In the small magnet that locks a circuit breaker's closing latch, this rod joins the armature and guides it through the fixed core. The armature's tip has an M4 thread 9 mm deep; the core's bore is 4.2 mm. A spring of up to 1 N pushes the armature back, and the rod must stop it against the core's outer face, 22.2 mm from the armature's tip at rest, so that the stroke is 4 mm. Beyond that face 20 mm is free. The pull starts at only 4 N, so the rod must not lead the field past the gap. 1,500 a year.

A steel rod would carry part of the field across the working gap and weaken a pull that is already small, so this one is stainless 304, which is hardly magnetic.

It is 4 mm bar, running with 0.2 mm of play in the core. The first 8 mm are threaded M4 for the armature. A groove 0.65 mm wide and 3.2 mm at its root starts 22.2 mm beyond the armature's tip; the spring clip in it rests on the core's outer face and so sets the stroke. A clip also lets the rod be pushed through the core first and secured afterwards.

Past the groove the rod goes on for 3.35 mm, enough land to hold the clip, and ends in a rounded tip. The whole rod is 34.2 mm long and is turned from bar.

The model, in FreeCAD:

```python
"""Lock rod, along z with its thread at the lower end. The armature's tip lies at z = 1.8, so the groove starts at z = 24."""

import math

import FreeCAD as App
import Part
from FreeCAD import Vector

CLIP_GROOVE = {4: 3.2, 10: 8, 12: 9}  # by shaft
LEAD_IN = 0.5
TAPPED = 8
MAGNET_L = 50
RELEASE_STROKE = 7
LOCK_STROKE = 4  # short, so that the lock picks up warm and at 85 % of its voltage
CORE_HEAD = (18, 2)
CORE_FACE = 4
CONE_H = 5
RESIDUAL_GAP = 0.2
CONE_TIP, CORE_END = CORE_FACE - RELEASE_STROKE - RESIDUAL_GAP + CONE_H, MAGNET_L / 2 + CORE_HEAD[1]
PUSH_ROD_D = 4
PUSH_GROOVE_W = 0.65
PUSH_THREAD = (CONE_TIP - TAPPED, CONE_TIP)
SHORT_TIP = 31

tip = SHORT_TIP + LOCK_STROKE - RELEASE_STROKE
stroke = LOCK_STROKE

r, root, clip = PUSH_ROD_D / 2, CLIP_GROOVE[PUSH_ROD_D], CORE_END + stroke - RELEASE_STROKE
rounding = r - LEAD_IN

# Half section in (radius, z), from the flat of the tip round to the side of the rod
corners = [
    (r - rounding, tip),
    (0, tip),
    (0, PUSH_THREAD[0]),
    (r - LEAD_IN, PUSH_THREAD[0]),
    (r, PUSH_THREAD[0] + LEAD_IN),
    (r, clip),
    (root / 2, clip),
    (root / 2, clip + PUSH_GROOVE_W),
    (r, clip + PUSH_GROOVE_W),
    (r, tip - rounding),
]
points = [Vector(x, 0, z) for x, z in corners]
middle = Vector(r - rounding + rounding * math.cos(math.pi / 4), 0, tip - rounding + rounding * math.sin(math.pi / 4))
tip_arc = Part.Arc(points[-1], middle, points[0]).toShape()

section = Part.Face(Part.Wire(Part.makePolygon(points).Edges + [tip_arc]))
result = section.revolve(Vector(0, 0, 0), Vector(0, 0, 1), 360)
Part.show(result)
```
